A side guard hangs next to a control cabinet, and two of these tabs hold it, one above the other.

- Behind the tab lies the cabinet's front cover, flat steel sheet 1.5 mm thick. It ends at the cabinet's right edge.
- The guard needs an 8 mm hole with its centre 24 mm outside that edge.
- Up to 50 N pulls on the hole, square to the sheet.
- The joint to the cover is permanent and gets painted along with it.
- The free end sticks out where people reach past, so it must not be sharp.
- On the cover there is room for 60 mm of height.
- 60 are needed a year.

A pull of 50 N at 24 mm bends the tab with 1.2 Nm at the cover's edge. In 3 mm sheet, 46 mm high, that is 1,200 / (46 × 3.04² / 6) = 17 MPa. The cover's own 1.5 mm would see four times as much, 68 MPa, and give only 0.08 mm at the hole, so the pull alone doesn't call for more. But people reach past: DC01 may yield at 140 MPa, so a push on the free end, 40 mm out, would bend 1.5 mm sheet for good from about 60 N, and 3 mm sheet only from about 250 N. That makes the thicker sheet worth it.

The tab is a flat piece of DC01, 81 mm long, cut by laser. Of its length, 41 mm lies on the cover, with room for four spot welds. The other 40 mm stands out and leaves 12 mm of metal beyond the hole.

Both outer corners are rounded to 6 mm. The inner corners lie flat on the cover and stay square. Coating follows welding.

The laser leaves the rims square and sharp, and with rounded corners alone the free end could still cut a hand. So all rims are broken by 0.5 mm on both faces, the hole's too. The part on the cover doesn't need it, but going all round is simpler than stopping at the cover's edge. It is done before welding, while both faces are within reach.

The part in build123d (millimetres):

```python
"""Guard tab.

The origin is the inner lower corner, on the cover's face: x runs outward, with the cover's right edge at x = 41, y runs up, and z points away from the cover.
"""

from collections import namedtuple
from build123d import *

Holes = namedtuple("Holes", "kind face at d depth pitch along", defaults=(0, None, None))
WAYS = {"+X": (1, 0, 0), "-X": (-1, 0, 0), "+Y": (0, 1, 0), "-Y": (0, -1, 0), "+Z": (0, 0, 1), "-Z": (0, 0, -1)}
COARSE = {3: 0.5, 4: 0.7, 5: 0.8, 6: 1, 8: 1.25}
LEAD_IN = 0.4
DRILL_POINT = 0.3
DOWEL_SLOT_L = 6  # length of a dowel slot; this tab has none
UP, DOWN = (Align.CENTER, Align.CENTER, Align.MIN), (Align.CENTER, Align.CENTER, Align.MAX)


def mouths(holes):
    way, level = holes.face
    k = "XYZ".index(way[1])
    return [Vector(*p[:k], level, *p[k:]) for p in holes.at]


def seats(holes, sink=0):
    """A place in each hole, so far below its mouth, with z pointing out of the face."""
    out = Vector(WAYS[holes.face[0]])
    return [Plane(p - out * sink, z_dir=out).location for p in mouths(holes)]


def pitch_of(holes):
    return holes.pitch or COARSE[holes.d]


def pilot(holes):
    """Diameter and full depth of the drill that goes before tap or reamer."""
    if holes.kind.startswith("tap"):
        return round(holes.d - pitch_of(holes) + 0.01, 1), holes.depth + 2.5 * pitch_of(holes)
    if holes.kind.startswith("ream"):
        return round(holes.d - (0.1 if holes.d < 6 else 0.2), 1), holes.depth + 1
    return holes.d, holes.depth


def slot_outline(slot, wider=0):
    with BuildSketch(Plane(mouths(slot)[0], x_dir=WAYS[slot.along], z_dir=WAYS[slot.face[0]])) as outline:
        SlotOverall(DOWEL_SLOT_L + 2 * wider, slot.d + 2 * wider)
    return outline.sketch


def drill(*patterns):
    """Cuts hole patterns into the part that is being built."""
    for holes in patterns:
        if holes.kind == "slot":
            extrude(slot_outline(holes), -holes.depth, mode=Mode.SUBTRACT)
            extrude(slot_outline(holes, LEAD_IN), -LEAD_IN, taper=45, mode=Mode.SUBTRACT)
            continue
        with Locations(*seats(holes)):
            if holes.kind == "countersink":
                Cone(holes.d / 8, holes.d / 2, 3 * holes.d / 8, align=DOWN, mode=Mode.SUBTRACT)
            else:
                Cylinder(holes.d / 2, holes.depth, align=DOWN, mode=Mode.SUBTRACT)
            if holes.kind in ("ream", "ream through", "seat", "chamfered counterbore"):
                Cone(holes.d / 2, holes.d / 2 + LEAD_IN, LEAD_IN, align=DOWN, mode=Mode.SUBTRACT)
        if holes.kind in ("tap", "ream", "blind"):
            d, depth = pilot(holes)
            with Locations(*seats(holes, depth)):
                Cylinder(d / 2, depth, align=UP, mode=Mode.SUBTRACT)
                Cone(0, d / 2, DRILL_POINT * d, align=DOWN, mode=Mode.SUBTRACT)


TAB_L = 81
TAB_H = 46
TAB_T = 3.04
TAB_R = 6
TAB_BREAK = 0.5  # on all rims, before welding: the laser leaves them sharp
TAB_HOLE = Holes("through", ("+Z", TAB_T), [(65, 26)], 8, TAB_T)

with BuildPart() as tab:
    Box(TAB_L, TAB_H, TAB_T, align=Align.MIN)
    fillet(tab.edges().filter_by(Axis.Z).group_by(Axis.X)[-1], TAB_R)
    drill(TAB_HOLE)
    chamfer(tab.faces().filter_by(Axis.Z).edges(), TAB_BREAK)

result = tab.part
```
